This part keeps a plug-in drone arm from sliding out. It must catch by itself as the arm goes in, and let go to a fingertip. Datum: the aircraft's upright axis, and the top of the 2 mm plate under which the arm's tongue slides.

- M3 screw into a standoff at 70 mm; a 3.4 mm hole in the plate at 77 mm can stop rotation.
- The plate has a window from 105.2 to 112.4 mm, 10.4 mm wide.
- The tongue's top lies 2.1 mm below datum. It has a pocket from 106 to 113 mm, at least 2.5 mm deep, whose inner wall is undercut 10°. The tongue's tip is chamfered 1.5 mm, and cored out from above between 98.8 and 102.3 mm, 14 mm wide.
- Someone may lift the whole aircraft by one arm: 78 N outward.
- Outdoors, opened at every trip; 6,000 a year.

A single moulded leaf can be spring, hook and handle at once. It lies on the plate, held by the screw at 70 mm and clocked by a 3.2 mm peg.

The hook reaches 4.5 mm down, which is 2.4 mm into the tongue. Its outer side is a ramp that the tongue's chamfer lifts. On the way in the hook also drops about 1 mm into the tip's coring, and clicks 7 mm too early; the ramp lifts it out again as the arm is pushed on. So a click alone doesn't show that the arm is locked: its shoulder must meet the plate's edge. Its inner side leans 10°, like the pocket, so a pull draws it down instead of up. The hook's root is 8 × 5.2 mm, and 78 N shears it at about 2 MPa.

Lifting it 2.4 mm bends a 2.5 mm leaf about 30 mm long. That strains it by 1.5 × 2.5 × 2.4 / 30² = 1%. Plain PA6 stands this again and again better than a glass-filled grade.

A window in the leaf behind the hook lets the mould form the undercut without a slide. It leaves two strips, 5.8 mm wide each. A tab at the outer end rises 8 mm above the plate and takes the fingertip.

CAD program (FreeCAD, mm):

```python
"""Latch. A leaf on the top plate. The tongue lifts its hook by the ramp, the undercut keeps it down under a pull, and a finger lifts it by the tab."""

import math

import FreeCAD as App
import Part
from FreeCAD import Vector

CLEAR = {2.2: 2.5, 2.5: 2.9, 3: 3.4, 4: 4.5}
SHUT_OFF = 4


def both(points):
    """An outline from its half with y > 0."""
    return [*points, *((x, -y) for x, y in reversed(points) if y)]


SPACER_R = 70
LATCH_OUTLINE, LATCH_T = both([(65, 5), (79, 11), (116, 11)]), 2.5
LATCH_PEG_R, LATCH_HOOK_R = 77, 106.4
HOOK_DROP, HOOK_LENGTH, HOOK_HALF, UNDERCUT = 4.5, 5.2, 4, 10
LATCH_TAB, TAB_HALF = [(114.5, 1), (121.5, 6), (121.5, 8), (120.6, 8), (110.8, 1)], 8  # turned up, for a fingertip


def prism(points, radius, height):
    """A polygon with rounded corners, extruded up from z = 0."""
    corners = [Vector(x, y, 0) for x, y in points]
    solid = Part.Face(Part.makePolygon([*corners, corners[0]])).extrude(Vector(0, 0, height))
    return solid.makeFillet(radius, [e for e in solid.Edges if e.BoundBox.ZLength > height / 2])


def latch_rib(points, half):
    """An outline in the xz plane, drawn out to both sides; it narrows away from the latch's underside."""
    lean = math.tan(math.radians(SHUT_OFF))
    wires = []
    for side in (1, -1):
        corners = [Vector(x, side * (half - abs(z) * lean), z) for x, z in points]
        wires.append(Part.makePolygon([*corners, corners[0]]))
    return Part.makeLoft(wires, True, True)


tip = LATCH_HOOK_R - HOOK_DROP * math.tan(math.radians(UNDERCUT))
hook = [(LATCH_HOOK_R, 0), (tip, -HOOK_DROP), (tip + 1.4, -HOOK_DROP), (LATCH_HOOK_R + HOOK_LENGTH, -1.8), (LATCH_HOOK_R + HOOK_LENGTH, 0)]

latch = prism(LATCH_OUTLINE, 3, LATCH_T)
latch = latch.cut(prism(both([(83, 5.2), (LATCH_HOOK_R, 5.2)]), 1.2, LATCH_T))
peg = Part.makeCone(3.2 / 2, 3.2 / 2 - 1.8 * math.tan(math.radians(2)), 1.8, Vector(LATCH_PEG_R, 0, 0), Vector(0, 0, -1))
latch = latch.fuse([latch_rib(LATCH_TAB, TAB_HALF), latch_rib(hook, HOOK_HALF), peg])
latch = latch.cut(Part.makeCylinder(CLEAR[3] / 2, LATCH_T, Vector(SPACER_R, 0, 0)))

result = latch.removeSplitter()
Part.show(result)
```
